A motor pinion with 14 teeth (module 1.75, 20 degrees, shift +0.5) drives three equal gears round it at 66.5 mm centres, for a step-down of about 4.4; 6,000 gears are needed a year. Each turns a crank with 26 N m, or 130 N m in an emergency stop, on a soft 22-tooth involute spline, module 1.5 and 33 mm across, which has one gap widened to 3 mm, and is held between two 38.5 mm snap rings 11.5 mm apart. All three cranks point the same way, so identical gears must mesh in that position, and a fitter must see the timing; tooth errors are divided by 40 before they reach the output.

With 61 teeth the ratio is 4.36, and the tooth sum, 61 + 14 = 75, divides by three, so three identical gears mesh with their cranks in phase. The gear is 110.25 mm across; neighbouring centres are 115.2 mm apart, which leaves 4.9 mm between tips.

At the rating a tooth carries 26 / 0.053 = 490 N, so a 13.5 mm face in carburised 16MnCr5 is ample. The teeth are hobbed and left unground, since their errors shrink forty times. The blank is forged and its spline broached; quenching on a splined plug keeps the bore to size.

A recess 1 mm deep on both faces brings the hub to the 11.5 mm between the snap rings. One spline tooth is 2.9 mm wide and enters only the 3 mm gap. A 5 mm dimple in line with it shows the timing.

The model, in FreeCAD:

```python
"""Spur gear."""

import FreeCAD as App
import Part
from FreeCAD import Vector
from math import acos, copysign, cos, degrees, pi, radians, sin, tan

SPLINE_MODULE, SPLINE_TEETH, SPLINE_SHIFT, SPLINE_D = 1.5, 22, -0.2, 33
SPLINE_MINOR_D, SPLINE_PLAY = 31, 0.02  # in the gear
SLOT_W = 3
KEY_W = SLOT_W - 0.1  # the gear's wider spline tooth, which enters no other gap
MODULE, GEAR_TEETH, PRESSURE_ANGLE, BACKLASH = 1.75, 61, 20, 0.08
GEAR_D = MODULE * (GEAR_TEETH + 2)
GEAR_W = 13.5
GEAR_RECESS_D, GEAR_RECESS = 93, 1
DIMPLE_R, DIMPLE_D, DIMPLE_DEPTH = 23.5, 5, 0.6  # timing mark
Z = Vector(0, 0, 1)


def polar(r, angle):
    return Vector(r * cos(radians(angle)), r * sin(radians(angle)), 0)


def line(start, end):
    return Part.LineSegment(start, end).toShape()


def spline(points):
    curve = Part.BSplineCurve()
    curve.interpolate(points)
    return curve.toShape()


def section(points):
    """A half section (radius, height), to be revolved about z."""
    corners = [Vector(r, 0, z) for r, z in points]
    return Part.Face(Part.makePolygon(corners + corners[:1]))


def half_tooth(r, module, teeth, shift, thinner):
    """Half the angle that an involute tooth takes up at radius r; under the base circle the flank is radial."""
    angle = radians(PRESSURE_ANGLE)
    rolled = acos(min(module * teeth / 2 * cos(angle) / r, 1))
    thickness = module * (pi / 2 + 2 * shift * tan(angle)) - thinner
    return degrees(thickness / (module * teeth) + tan(angle) - angle - tan(rolled) + rolled)


def tooth_gaps(module, teeth, shift, thinner):
    """All gaps of a hobbed wheel, with rounded roots; one lies on +x."""
    root, tip = module * (teeth / 2 + shift - 1.25), module * (teeth / 2 + shift + 1.1)
    rounding = 0.38 * module
    radii = [root + rounding + (tip - root - rounding) * k / 5 for k in range(6)]
    flank = [polar(r, 180 / teeth - half_tooth(r, module, teeth, shift, thinner)) for r in radii]
    foot = Vector(root, flank[0].y - rounding, 0)

    # the root arc leaves the foot along y and ends on the flank
    chord = flank[0] - foot
    arc_r = chord.Length ** 2 / (2 * chord.x)
    center = foot + Vector(arc_r, 0, 0)
    middle = center + (foot + flank[0] - center * 2).normalize() * arc_r

    def opposite(p):
        return Vector(p.x, -p.y, 0)

    other_flank = [opposite(p) for p in flank]
    gap = Part.Face(Part.Wire([
        line(opposite(foot), foot),
        Part.Arc(foot, middle, flank[0]).toShape(),
        spline(flank),
        line(flank[-1], other_flank[-1]),
        spline(other_flank[::-1]),
        Part.Arc(other_flank[0], opposite(middle), opposite(foot)).toShape(),
    ]))
    return [gap.rotated(Vector(), Z, k * 360 / teeth) for k in range(teeth)]


def spline_bore_flanks():
    """Points along each involute flank of the gear's spline, in order round the bore; the wider tooth stands on +x, between the last flank and the first."""
    tip, root = SPLINE_MINOR_D / 2 - 0.1, SPLINE_D / 2 + 0.15
    radii = [tip + (root - tip) * k / 10 for k in range(11)]
    half = [(r, half_tooth(r, SPLINE_MODULE, SPLINE_TEETH, SPLINE_SHIFT, -2 * SPLINE_PLAY)) for r in radii]
    flanks = [[polar(r, side * a + (k + 0.5) * 360 / SPLINE_TEETH) for r, a in half[::-side]] for k in range(SPLINE_TEETH) for side in (-1, 1)]
    return [[Vector(p.x, copysign(max(abs(p.y), KEY_W / 2), p.y) if p.x > 0 else p.y, 0) for p in flank] for flank in flanks]


rim, recess, web = GEAR_D / 2, GEAR_RECESS_D / 2, GEAR_W - GEAR_RECESS
flanks = spline_bore_flanks()

gear = section([(0, GEAR_RECESS), (recess - GEAR_RECESS, GEAR_RECESS), (recess, 0), (rim, 0), (rim, GEAR_W), (recess, GEAR_W), (recess - GEAR_RECESS, web), (0, web)]).revolve(Vector(), Z, 360)
gear = gear.cut([gap.extrude(Z * GEAR_W) for gap in tooth_gaps(MODULE, GEAR_TEETH, 0, BACKLASH)])

# the bore's seam lies in a spline gap
bore = Part.makeCylinder(SPLINE_MINOR_D / 2, GEAR_W).rotated(Vector(), Z, 180 / SPLINE_TEETH)
gear = gear.cut(bore)

edges = []
for before, flank in zip(flanks, flanks[1:-1]):
    edges += [line(before[-1], flank[0]), spline(flank)]
edges += Part.makePolygon([flanks[-2][-1], flanks[-1][0], flanks[-1][-1], flanks[0][0], flanks[0][-1]]).Edges  # the wider tooth
gear = gear.cut(Part.Face(Part.Wire(edges)).extrude(Z * GEAR_W))

gear = gear.cut(Part.makeCylinder(DIMPLE_D / 2, DIMPLE_DEPTH, Vector(DIMPLE_R, 0, web - DIMPLE_DEPTH)))

result = gear.removeSplitter()
Part.show(result)
```
